- Roof of a robot's control cabinet, 650 x 230 mm, with an arm standing through it. IP54, 300 a year.
- Datum: front edge, centre line, roof underside; dimensions are (back, across).
- Arm foot: 196 mm round at (121, 0), on a plate with a foam ring of 200 to 206 mm.
- M4 threads below at (20 and 210, ±170); two more on welded brackets at (142, ±298), whose width varies.
- A cable hood takes M4 screws at (57, 128), (185, 128), (185, 180) and (57, 268). The last has nothing beneath it.
- Cable gland M16 at (121, 232). Antenna with 22 mm neck at (44, -246), its housing screwed 48 mm further out and 36 mm further in.
- Two stop buttons and a pendant socket, all with 22 mm necks, must face a person standing behind, at ±297 and 236 across.
- The back panel's top edge is 48 mm below the roof. Foam on a sill behind it reaches 3 mm higher, and foam strips will go under the lower edge of any slope. Triangular sheets, 1.5 mm thick, will close any steps.

Buttons on a flat roof would be hard to see and hit from behind, and on the back they would stick out. So both rear corners slope at 35 degrees, and the three devices sit there in 22.3 mm holes. The middle of the roof stays level to the rear edge, where a flange comes down to 1 mm above the back panel.

All this comes from one sheet of 1.5 mm DC01 with three folds, laser-cut and powder-coated. Each slope is 77 mm long. A 1.5 mm slit separates it from the level part, just wide enough for the triangular sheet to be welded in.

The foot's hole is 199 mm, which gives 1.5 mm of play all round. The foam ring lies beyond its edge, so the lid presses on it and closes the gap.

Most screws have 5 mm round holes. At the welded brackets I use slots across the cabinet. The hood screw with nothing beneath it gets a clinch nut in the lid itself.

CAD program (CadQuery, mm):

```python
"""Cabinet lid. x runs back, y across and z up; the roof's front edge lies at x = 220 and its underside at z = 930."""

import math

import cadquery as cq

SKIN, SKIN_R, GAP = 1.5, 1.5, 0.5  # cover sheet, its inside radius, half a seam
PANEL_HOLE = 22.3  # IEC 60947-5-1 mounting hole
CAB_FRONT = 220
CAB_REAR = 450
CAB_Y = 325
CAB_TOP = 930
SLOPE_X, SLOPE_ANGLE, SLOPE_LENGTH, SLOPE_Y, BACK_TOP = 384, 35, 77, 205, 882
TOP_STOP_Y, TOP_STOP_DOWN, WING_SCREW = 297, 47, (362, 298)
PENDANT_Y = 236  # its socket, on the far slope
RADIO_AT = (264, -246)
RADIO_SCREWS = (-48, 36)
HOOD_WIDTH = 110
HOOD_SCREWS = {-1: (128, 268), 1: (128, 180)}  # along its front and its rear flange
HEAD_X = (CAB_FRONT + CAB_REAR) / 2
LID_SCREWS = [(x, y) for x in (-95, 95) for y in (-170, 170)]
GLAND_Y = 232
GLAND = 16
SLOT = (10, 5)
ARM_X = 341
FOOT_R = 98
CLINCH = {3: (4.2, 6.3, 1.5), 4: (5.4, 7.9, 2), 5: (6.4, 8.7, 2)}  # hole, body and height of a self-clinching nut

BEND = SKIN + SKIN_R


def fold(x, y0, y1, angle, length):
    """An edge flange of cover sheet, bent down from the roof's edge at x, between y0 and y1."""
    a = math.radians(angle)

    def on_bend(r, t):
        return (r * math.sin(t), r * math.cos(t))

    return (
        cq.Workplane("XZ", origin=(x, y1, CAB_TOP - SKIN_R))
        .moveTo(0, SKIN_R)
        .threePointArc(on_bend(SKIN_R, a / 2), on_bend(SKIN_R, a))
        .line(length * math.cos(a), -length * math.sin(a))
        .line(*on_bend(SKIN, a))
        .lineTo(*on_bend(BEND, a))
        .threePointArc(on_bend(BEND, a / 2), (0, BEND))
        .close()
        .extrude(y1 - y0)
    )


HOOD_HOLES = [(ARM_X - HEAD_X + s * (HOOD_WIDTH / 2 + 9), y) for s, row in HOOD_SCREWS.items() for y in row]
HOOD_TOE = HOOD_HOLES[1]  # beyond the arm plate, in a nut in the lid
LID_HOLES = LID_SCREWS + [at for at in HOOD_HOLES if at != HOOD_TOE]
SLOPE = cq.Plane(
    origin=(SLOPE_X, 0, CAB_TOP - SKIN_R),
    xDir=(math.cos(math.radians(SLOPE_ANGLE)), 0, -math.sin(math.radians(SLOPE_ANGLE))),
    normal=(math.sin(math.radians(SLOPE_ANGLE)), 0, math.cos(math.radians(SLOPE_ANGLE))),
)
SLOPE_HOLES = [(TOP_STOP_DOWN, y) for y in (-TOP_STOP_Y, TOP_STOP_Y, PENDANT_Y)]
WING_SCREWS = [(WING_SCREW[0], s * WING_SCREW[1]) for s in (-1, 1)]
RADIO_HOLES = [(RADIO_AT[0], RADIO_AT[1] + y) for y in RADIO_SCREWS]

x, y, drop = CAB_REAR - BEND, SLOPE_Y - 1, CAB_TOP - BACK_TOP - SKIN_R - 1
half = [(x, y), (SLOPE_X, y), (SLOPE_X, CAB_Y), (CAB_FRONT, CAB_Y)]
lid = (
    cq.Workplane("XY", origin=(0, 0, CAB_TOP))
    .polyline(half + [(a, -b) for a, b in half[::-1]])
    .close()
    .extrude(SKIN)
    .faces(">Z")
    .workplane(origin=(0, 0, 0))
    .pushPoints([(ARM_X, 0)])
    .hole(2 * FOOT_R + 3)
    .pushPoints([(ARM_X, GLAND_Y)])
    .hole(GLAND + 0.3)
    .pushPoints([(HEAD_X + a, b) for a, b in LID_HOLES])
    .hole(5)
    .pushPoints([(HEAD_X + HOOD_TOE[0], HOOD_TOE[1])])
    .hole(CLINCH[4][0])
    .pushPoints([RADIO_AT])
    .hole(PANEL_HOLE)
    .pushPoints(RADIO_HOLES)
    .hole(3.4)
    .pushPoints(WING_SCREWS)
    .slot2D(SLOT[0] - 3, SLOT[1], 90)
    .cutThruAll()
)
lid = lid.union(fold(x, -y, y, 90, drop))
for y0, y1 in ((-CAB_Y, -SLOPE_Y - GAP), (SLOPE_Y + GAP, CAB_Y)):
    lid = lid.union(fold(SLOPE_X, y0, y1, SLOPE_ANGLE, SLOPE_LENGTH))
lid = (
    lid.copyWorkplane(cq.Workplane(SLOPE).workplane(offset=BEND))
    .pushPoints(SLOPE_HOLES)
    .hole(PANEL_HOLE, BEND)
)

result = lid
```
